All leads enter a standing figure at the back of its hem. This part holds the USB, audio and power sockets and a switch. The datum is the top face of the steel base plate, at the plane on which the sockets seat, on the centre line.
- The base plate has M4 threads at x = ±66 mm, 24 and 64 mm ahead of that plane.
- The four units are D size: a 23.6 mm round body, 30 mm deep, a 26 x 31 mm flange, and two M3 screws 19 x 24 mm apart on the diagonal, upper left and lower right as seen from the plug. They go in from behind the figure.
- They show through a window in the plastic shell, 134 x 44 mm, centred 36 mm up. The shell starts 7 mm behind the plane and must carry no load.
- Plugs are pushed or pulled with up to 50 N.
- Free space: x = ±90 mm, and 100 mm ahead.
- No gap beside the units over 9 mm.
- Indoors, near wet mopping. Two a year.

A bent angle takes the plug forces straight to the base. It is laser-cut from 3 mm DC01, bent once, then zinc-plated against mop water. The foot runs 76 mm forward and has four 4.5 mm holes over the base's threads.

With 50 N on a plug 36 mm up, the bend sees 50 x 36 / (156 x 3² / 6) = 7.7 MPa. Strength would allow thinner sheet. The 3 mm is for the threads: the M3 socket screws get six turns directly in the plate, so no nuts have to be held from inside.

The four 24 mm holes are 32 mm apart. That leaves 6 mm between the flanges and 6 mm from the outer ones to the window's edge, too little for a finger. The upright leg is 66 mm high and 156 mm wide, so it also backs the whole window. Its free corners are rounded to 5 mm.

The model, in CadQuery:

```python
"""Inlet plate."""

import cadquery as cq

BASE_Z = 30
BASE_T = 6
BASE_TOP = BASE_Z + BASE_T
PANEL_T = 3
PANEL_W = 156
PANEL_H = 66
PANEL_FOOT = 76
PANEL_SCREWS = [(x, y) for x in (-66, 66) for y in (-64, -24)]
SOCKET_Z, PORTS = 72, {"usb": -48, "audio": -16, "power": 16, "switch": 48}
D_HOLE = 24
D_SCREWS = [(-9.5, 12), (9.5, -12)]
CLEAR = {3: 3.4, 4: 4.5, 5: 5.5, 6: 6.6, 8: 9}


def facing_back(x, y, z):
    return cq.Workplane(cq.Plane(origin=(x, y, z), xDir=(-1, 0, 0), normal=(0, 1, 0)))


def angle(width, foot, height, thickness):
    """A bent angle: its foot runs to -y on z = 0, its back stands at y = 0."""
    bend = 2 * thickness  # outer radius; the inner one is the thickness
    return (
        cq.Workplane("YZ")
        .moveTo(-foot, 0)
        .lineTo(-bend, 0)
        .tangentArcPoint((0, bend), relative=False)
        .lineTo(0, height)
        .lineTo(-thickness, height)
        .lineTo(-thickness, bend)
        .tangentArcPoint((-bend, thickness), relative=False)
        .lineTo(-foot, thickness)
        .close()
        .extrude(width / 2, both=True)
        .edges("(|Z and <Y) or (|Y and >Z)")
        .fillet(5)
    )


plate = angle(PANEL_W, PANEL_FOOT, PANEL_H, PANEL_T)
plate = plate.cut(
    cq.Workplane("XY").pushPoints(PANEL_SCREWS).circle(CLEAR[4] / 2).extrude(PANEL_T)
)
for x in PORTS.values():
    socket = facing_back(x, 0, SOCKET_Z - BASE_TOP)
    plate = plate.cut(socket.circle(D_HOLE / 2).extrude(-PANEL_T))
    plate = plate.cut(socket.pushPoints(D_SCREWS).circle(1.5).extrude(-PANEL_T))  # M3

result = plate
```
